At the back of a robot's welded steel tub, the joint between the lower rear panel and the tail cover needs a firm backing for its foam gasket; 30 are needed a year. Heights are from the ground: the joint lies at 202 to 203 mm, the tub's side flanges (2 mm steel) end 190 mm each side of the centreline, the rim's underside is at 224 mm, and the battery slides out below with its top at 184.5 mm. A steel switch shelf, 144 mm wide and from 192 to 208 mm high, is welded to the front face and carries a knob 75 mm ahead that is pulled up with 50 N, while a cable grommet 10 mm across comes through on the centreline at 218 mm.

The piece has to be welded to steel on three sides, so it is steel too: a flat 2 mm strip, laser-cut and coated with the tub. It is 380 mm long and fills the space between the flanges flush, so the gasket gets one level face.

It runs from 192 to 224 mm. That backs the joint by 10 mm below and 21 mm above, and leaves the battery 7.5 mm.

A notch 18 mm wide and 14 mm deep in the top edge clears the grommet by 4 mm each side. It stops 2 mm above the shelf, so the shelf's weld stays whole.

The knob's pull twists the strip with 50 x 75 = 3,750 N mm, half to each end. That gives about 44 MPa and some 2° of twist, which a hand knob can tolerate.

The part in CadQuery (millimetres):

```python
"""Rear rail."""

import cadquery as cq

SHEET = 2.0
TUB_Y = 216
TUB_REAR = -439
TUB_FLANGE = 26
RAIL_FOOT, RAIL_TOP, RAIL_NOTCH = 192, 224, (9, 210)  # the rail behind the seam of rear panel and tail cover


def make_rear_rail():
    end, (half, notch) = TUB_Y - TUB_FLANGE, RAIL_NOTCH

    def notch_corners(z):
        return cq.selectors.BoxSelector((TUB_REAR, -half - 1, z - 1), (TUB_REAR + SHEET, half + 1, z + 1))

    return (
        cq.Workplane("YZ", origin=(TUB_REAR, 0, 0))
        .polyline([
            (end, RAIL_FOOT), (end, RAIL_TOP), (half, RAIL_TOP), (half, notch),
            (-half, notch), (-half, RAIL_TOP), (-end, RAIL_TOP), (-end, RAIL_FOOT),
        ])
        .close()
        .extrude(SHEET)
        .edges("|X").edges(notch_corners(RAIL_TOP)).fillet(2)
        .edges("|X").edges(notch_corners(notch)).fillet(3)
    )


result = make_rear_rail()
```
